- Foot of a palletizing robot; it carries the swing reducer and hides the leads. 200 a year.
- Datum: swing axis, floor at zero height.
- Floor: steel plate 500 mm square, to be bolted to.
- Reducer: face at 188 mm, register Ø250, twelve M12 on Ø190, the first 15° off the rear, screwed from below with 22 mm engaged by M12 x 55 screws; grease drains 113 mm to the right of the axis, seen from behind.
- Cable tube: Ø70, pressed in on the axis, with a collar Ø76 x 6 under the reducer.
- Connector plate: 286 mm behind the axis, six M5 at 0 and ±111 mm across, 12 and 150 mm up.
- Swing stop: turns on an M16 screw 244 mm behind the axis, seat at 170 mm. Two buffers at 199 mm back and ±60 mm across, 183 mm up, each push outward with 25 kN.
- A metre of leads, bundled to 52 mm, loops inside; its clip hangs on an M6 screw under the deck, 102 mm behind the axis.
- Gauge pin: Ø10, comes down from the turret 187 mm behind the axis and 74 mm to the left, seen from behind, and sets the swing's zero.
- Loads: 10 kN m tilting, 4.9 kN m torque, 6.8 kN weight. Dusty hall.

The tilting moment and the loop of leads ask for a wide, hollow foot. I choose a cone in grey iron, sand cast round one core: stiff, and 200 a year pays for the pattern.

The foot is 440 mm square with eight 18 mm holes, at 195 and 140 mm from the axis. With the arm straight over or opposite an anchor, 0.24 m out, that anchor takes 10,000 x 0.24 / 0.2305 m² = 10.4 kN. Only raised pads touch the floor, so less is milled and the foot can't rock on its middle. But between them they leave a slot 3 mm high, which by itself would let the hall's dust in to the leads. So a strip of closed-cell foam rubber, 10 mm wide and 6 mm thick, is stuck under the foot all round the mouth before it is set down. The floor squeezes it to half its thickness, and it takes about a metre.

The wall is about 26 mm thick, with four ribs inside. A 300 mm mouth underneath lets a key reach the reducer's screws. The deck is 33 mm thick under their heads, which leaves the 22 mm of thread.

The leads leave through a box cast onto the rear. Behind each buffer stands a cheek 50 mm long and 29 mm thick. At its root, 13 mm below the push, 25 kN gives about 50 MPa.

The model, in CadQuery:

```python
"""Base."""

import math
import cadquery as cq


def polar(length, angle, start=(0, 0)):
    return (start[0] + length * math.cos(math.radians(angle)), start[1] + length * math.sin(math.radians(angle)))


def ring(diameter, count, first=0):
    return [polar(diameter / 2, first + 360 * k / count) for k in range(count)]


def grid(dx, dy, x=0, y=0):
    return [(x + sx * dx / 2, y + sy * dy / 2) for sx in (-1, 1) for sy in (-1, 1)]


DRAFT = 2
LEAD_IN = 0.8
CLEAR = {3: 3.4, 4: 4.5, 5: 5.5, 6: 6.6, 8: 9, 10: 11, 12: 13.5}
TAP_DEPTH = {4: 10, 5: 11, 6: 15, 8: 18, 10: 22, 12: 20}
PORT = 8
CORED = 8  # a bore that is machined is cast this much smaller
PORT_TAP = 10
DRAIN_D = 5
DRAIN_SEAL = (7, 1.5)
ZERO_HOLE, ZERO_DEEP = 10, 14  # reamed: an axis is at its zero when a gauge pin passes from one link into the next
BUFFER_HIGH = 12
BUFFER_STUD = (8, 10)
CLIP_SCREW = 6
CLIP_TAP = 12
FACE_GROOVES = {1.5: (1.15, 2), 2: (1.5, 3)}
FOOT, FOOT_CORNER, FOOT_THICK, FOOT_PAD, FOOT_RELIEF = 440, 42, 23, 28, 3  # a foam strip of 10 x 6, stuck on round the mouth, seals the relief
ANCHORS, ANCHOR_D, ANCHOR_SPOT = grid(280, 390) + grid(390, 280), 18, (32, 2)
CONE_LOW, CONE_HIGH, BASE_TOP, BASE_WALL, DECK_UNDER = 208, 150, 194, 28, 155
BASE_MOUTH, BASE_RIBS, DECK_SPOT, CORNER_PAD, SIDE_PAD = 150, (90, 150, 210, 270), (24, 3), (108, 178), (92, 24)
BOX_END, BOX_STEP, BOX_HALF, BOX_NECK_HALF, BOX_TOP, BOX_WALL = 286, 205, 122, 108, 160, 14
BOX_SCREWS = [(y, z) for y in (-111, 0, 111) for z in (12, 150)]
BOX_WINDOW = (196, 112, 81)  # width, height, middle
BUNDLE_CLIP = (102, 0)
STOP_PIVOT, STOP_ARM, STOP_SWING, STOP_SEAT, STOP_PAD = 244, 52, 30, 170, (222, 0, 104, 118, 14)
STOP_WIDE = 44
STOP_SCREW = (16, 22)
STOP_SWUNG = polar(STOP_ARM, 180 - STOP_SWING, (STOP_PIVOT, 0))
STOP_CHEEK, STOP_CHEEK_TOP, STOP_BUFFER_AT = (50, 32, 10), 196, 183
STOP_GAP = STOP_SWUNG[1] + STOP_WIDE / 2 + BUFFER_HIGH  # from the middle to each cheek
J1_ZERO = (187, -74)
J1_FACE, J1_OUTPUT, J1_OUTPUT_SCREWS = 188, 250, ring(190, 12, 15)
TUBE_D = 70
TUBE_COLLAR = 76
TUBE_COLLAR_HIGH = 6
J1_DRAIN = (0, 113)
J1_DRAIN_AT = 172
J1_DRAIN_SEAT = 151
J1_DRAIN_FLAT = (40, 163, 10)
ORIGIN = [(0, 0)]


def outline(corners, plane="XY", offset=0):
    """A closed wire on a workplane, from corners (x, y) or (x, y, radius)."""
    points = [cq.Vector(*c[:2]) for c in corners]
    stops = []
    for k, here in enumerate(points):
        radius = corners[k][2] if len(corners[k]) > 2 else 0
        if not radius:
            stops.append((here,))
            continue
        back, on = (points[k - 1] - here).normalized(), (points[(k + 1) % len(points)] - here).normalized()
        half = back.getAngle(on) / 2
        reach = radius / math.tan(half)
        middle = here + (back + on).normalized() * (radius / math.sin(half) - radius)
        stops.append((here + back * reach, middle, here + on * reach))
    wire = cq.Workplane(plane).workplane(offset=offset).moveTo(stops[0][-1].x, stops[0][-1].y)
    for stop in stops[1:] + stops[:1]:
        wire = wire.lineTo(stop[0].x, stop[0].y)
        if len(stop) == 3:
            wire = wire.threePointArc((stop[1].x, stop[1].y), (stop[2].x, stop[2].y))
    return wire.close()


def oblong(x, y, long, wide, radius):
    return [(x + sx * long / 2, y + sy * wide / 2, radius) for sx, sy in ((-1, -1), (1, -1), (1, 1), (-1, 1))]


def drafted(corners, low, high, parting, edge=0, draft=DRAFT):
    """A cast wall or boss from low to high: widest at its parting, with draft to both sides and rounded edges."""
    body = outline(corners).extrude(high - parting, taper=draft)
    if edge:
        body = body.faces(">Z").edges().fillet(edge)
    if parting > low:
        body = body.union(outline(corners).extrude(parting - low, taper=draft).mirror("XY"))
    return body.translate((0, 0, parting))


def holes(points, diameter, start, end, plane="XY"):
    """Cutters for round holes, between two depths along the plane's normal."""
    return (
        cq.Workplane(plane)
        .workplane(offset=min(start, end))
        .pushPoints(points)
        .circle(diameter / 2)
        .extrude(abs(end - start))
    )


def taps(points, thread, face, way=1, plane="XY", depth=None):
    """Tapped holes in a face that looks up (way 1) or down (way -1) the plane's normal."""
    return holes(points, thread, face + way, face - way * (depth or TAP_DEPTH[thread]), plane)


DRAIN_RECESS = (DRAIN_SEAL[0] + 2 * DRAIN_SEAL[1], FACE_GROOVES[DRAIN_SEAL[1]][0])
BASE_ROOF, BOX_ROOF = DECK_UNDER - DECK_SPOT[1], BOX_WINDOW[2] + BOX_WINDOW[1] / 2 + 8


def base_room():
    """The hollow of the cone and of the connector box"""
    room = outline(
        [
            (0, -10),
            (BASE_MOUTH, -10),
            (BASE_MOUTH, FOOT_THICK + 3, 6),
            (CONE_LOW - BASE_WALL, FOOT_THICK + 3, 8),
            (CONE_HIGH - 17, BASE_ROOF, 10),
            (0, BASE_ROOF),
        ],
        "XZ",
    ).revolve(360, (0, 0, 0), (0, 1, 0))
    rib = outline(
        [(BASE_MOUTH + 2, FOOT_THICK), (CONE_LOW, FOOT_THICK), (CONE_HIGH, DECK_UNDER), (CONE_HIGH - 30, DECK_UNDER)],
        "XZ",
    ).extrude(11, both=True)
    for angle in BASE_RIBS:
        room = room.cut(rib.rotate((0, 0, 0), (0, 0, 1), angle))
    wide, high, middle = BOX_WINDOW
    window = outline(oblong(0, middle, wide, high, 12), "YZ", BOX_STEP + 12).extrude(BOX_END - BOX_STEP + 30)
    neck = outline(oblong(0, middle + 5, 2 * (BOX_NECK_HALF - BOX_WALL), high + 6, 10), "YZ", 80).extrude(BOX_END - 100)
    return room.union(window).union(neck)


def base_skin():
    base = drafted(oblong(0, 0, FOOT, FOOT, FOOT_CORNER), FOOT_RELIEF, FOOT_THICK, FOOT_RELIEF, 3)
    (start, cut), edge = CORNER_PAD, FOOT / 2 + 1
    corner = [(start, cut, 8), (cut, start, 8), (edge, start, 6), (edge, edge, FOOT_CORNER + 1), (start, edge, 6)]
    pad = drafted(corner, 0, FOOT_PAD, FOOT_RELIEF)
    for angle in (0, 90, 180, 270):
        base = base.union(pad.rotate((0, 0, 0), (0, 0, 1), angle))
    for y in (-1, 1):
        base = base.union(drafted(oblong(0, y * (FOOT / 2 - 8), *SIDE_PAD, 5), 0, FOOT_THICK - 1, FOOT_RELIEF))
    cone = outline(
        [
            (0, 8),
            (CONE_LOW + 6, 8),
            (CONE_LOW + 6, FOOT_THICK - 1),
            (CONE_LOW - 2, FOOT_THICK + 6, 12),
            (CONE_HIGH, BASE_TOP - 10, 20),
            (CONE_HIGH - 0.3, BASE_TOP),
            (0, BASE_TOP),
        ],
        "XZ",
    ).revolve(360, (0, 0, 0), (0, 1, 0))
    side = [(60, BOX_NECK_HALF, 7), (BOX_STEP - 12, BOX_NECK_HALF, 16), (BOX_STEP + 12, BOX_HALF, 16), (BOX_END + 12, BOX_HALF, 7)]
    box = drafted([(x, -y, r) for x, y, r in side] + side[::-1], FOOT_RELIEF, BOX_TOP, FOOT_RELIEF, 4, draft=1)
    box = box.cut(cq.Workplane("YZ", origin=(BOX_END, 0, 0)).rect(2 * FOOT, 2 * FOOT).extrude(50))
    base = base.union(cone).union(box)
    base = base.union(drafted(oblong(*STOP_PAD), BOX_TOP - 4, STOP_SEAT, BOX_TOP - 4))
    long, thick, radius = STOP_CHEEK
    for way in (1, -1):
        cheek = oblong(STOP_SWUNG[0], way * (STOP_GAP - 3 + thick / 2), long, thick, radius)
        base = base.union(drafted(cheek, BOX_TOP - 4, STOP_CHEEK_TOP, BOX_TOP - 4))
    return base


def base_casting():
    return base_skin().cut(base_room()).cut(holes(ORIGIN, TUBE_D - CORED, DECK_UNDER - 10, BASE_TOP + 10))


base = (
    base_casting()
    .cut(holes(ANCHORS, ANCHOR_D, -1, FOOT_PAD + 1))
    .cut(holes(ANCHORS, ANCHOR_SPOT[0], FOOT_PAD - ANCHOR_SPOT[1], FOOT_PAD + 1))
    .cut(holes(ORIGIN, J1_OUTPUT, J1_FACE, BASE_TOP + 1))
)

# A chamfer at the mouth of the output's bore
base = base.cut(
    cq.Workplane(
        obj=cq.Solid.makeCone(
            J1_OUTPUT / 2, J1_OUTPUT / 2 + LEAD_IN + 0.2, LEAD_IN + 0.2, cq.Vector(0, 0, BASE_TOP - LEAD_IN)
        )
    )
)

base = (
    base.cut(holes(ORIGIN, TUBE_D, DECK_UNDER - 5, J1_FACE))
    .cut(holes(ORIGIN, TUBE_COLLAR + 1, J1_FACE - TUBE_COLLAR_HIGH, J1_FACE))
    .cut(holes(J1_OUTPUT_SCREWS, CLEAR[12], DECK_UNDER, J1_FACE))
    .cut(holes(J1_OUTPUT_SCREWS, DECK_SPOT[0], DECK_UNDER - 5, DECK_UNDER))
)

# The stop's seat between its cheeks, its pivot and its buffers
base = base.cut(
    cq.Workplane("XY", origin=(STOP_PAD[0], 0, STOP_SEAT)).box(
        STOP_PAD[2] + 4, 2 * STOP_GAP, STOP_CHEEK_TOP, centered=(True, True, False)
    )
).cut(holes([(STOP_PIVOT, 0)], STOP_SCREW[0], BOX_ROOF - 1, STOP_SEAT))
for way in (-1, 1):
    base = base.cut(
        holes([(STOP_BUFFER_AT, STOP_SWUNG[0])], BUFFER_STUD[0], way * STOP_GAP, way * (STOP_GAP + STOP_CHEEK[1]), "ZX")
    )
base = base.cut(holes([J1_ZERO], ZERO_HOLE, STOP_CHEEK_TOP - ZERO_DEEP, STOP_CHEEK_TOP))

# The hole that leads grease on from a reducer's output face, with the recess for its O-ring
base = base.cut(holes([J1_DRAIN], DRAIN_D, J1_FACE, J1_DRAIN_AT)).cut(
    holes([J1_DRAIN], DRAIN_RECESS[0], J1_FACE, J1_FACE - DRAIN_RECESS[1])
)
wide, low, corner = J1_DRAIN_FLAT
base = (
    base.cut(outline(oblong(0, J1_DRAIN_SEAT + wide / 2, wide, wide, corner), "XY", low).extrude(BASE_TOP - low))
    .cut(taps([(J1_DRAIN_AT, 0)], PORT, J1_DRAIN_SEAT, 1, "ZX", PORT_TAP))
    .cut(holes([(J1_DRAIN_AT, 0)], DRAIN_D, J1_DRAIN[1] - DRAIN_D, J1_DRAIN_SEAT, "ZX"))
)

base = base.cut(taps([BUNDLE_CLIP], CLIP_SCREW, BASE_ROOF, -1, depth=CLIP_TAP)).cut(
    taps(BOX_SCREWS, 5, BOX_END, 1, "YZ")
)

result = base
```
